Along the front of a washing robot's 1,100 mm hood, a strip brush keeps the spray in, and this part fixes the strip to the hood's inside. The hood's front panel is 1.5 mm sheet, 38 mm from its upper bend to its free edge, with four holes for M4 screws 27 mm below that bend, 177 and 535 mm either side of the middle; the strip is 35 mm high with a 4 mm thick back, whose top must sit 38 mm below the bend. It is always wet when working, and worn strips have to be replaced.

The strip needs an even grip over its whole length, and the hood offers only four screws, so the part must be a stiff rail and not a row of clips.

An extruded h-section does both jobs. Its long leg lies flat on the hood and takes the screws; its short leg closes a slot 4.3 mm wide and 5 mm deep, into which the strip slides from the end and is then crimped. A 4 mm slot would have no play on the strip's 4 mm back, and with the usual tolerances of an extrusion many strips would jam on their way along 1,100 mm. So the slot is 0.3 mm wider than the back; the crimp takes up the play. To change a worn strip, the rail comes off by its four screws. All walls are 1.5 mm. The slot's roof lies 9.5 mm below the screws' centres, which leaves room for an M4 lock nut and a spanner.

The rail is sawn to 1,100 mm and drilled with four 4.5 mm holes. It ends 5 mm below the hood's edge, so the bristles start clear of the sheet. In 6063 with anodising it stands constant water.

The model, in CadQuery:

```python
"""Skirt holder."""

import cadquery as cq

CLEAR = {3: 3.4, 4: 4.5, 5: 5.5, 6: 6.6, 8: 9}
BRUSH_L = 1100
SKIRT_SCREWS = (-535, -177, 177, 535)
SKIRT_SCREW_AT = 27
SKIRT_T = 4
SLOT_PLAY = 0.3  # lets the strip slide in; the crimp takes it up
HOLDER_WALL, HOLDER_FROM, HOLDER_TO, HOLDER_GRIP = 1.5, 19, 43, 5


def holder_section():
    """An h: x points into the hood, y up along its lowest facet from that facet's bend."""
    w, slot, roof = HOLDER_WALL, SKIRT_T + SLOT_PLAY, HOLDER_GRIP - HOLDER_TO
    return cq.Workplane("XY").polyline([
        (0, -HOLDER_FROM), (0, -HOLDER_TO), (w, -HOLDER_TO), (w, roof), (w + slot, roof), (w + slot, -HOLDER_TO), (2 * w + slot, -HOLDER_TO),
        (2 * w + slot, roof + w), (w, roof + w), (w, -HOLDER_FROM),
    ]).close()


holes = (
    cq.Workplane("YZ")
    .pushPoints([(-SKIRT_SCREW_AT, x) for x in SKIRT_SCREWS])
    .circle(CLEAR[4] / 2)
    .extrude(2 * HOLDER_WALL, both=True)
)
holder = holder_section().extrude(BRUSH_L / 2, both=True).cut(holes)

result = holder
```
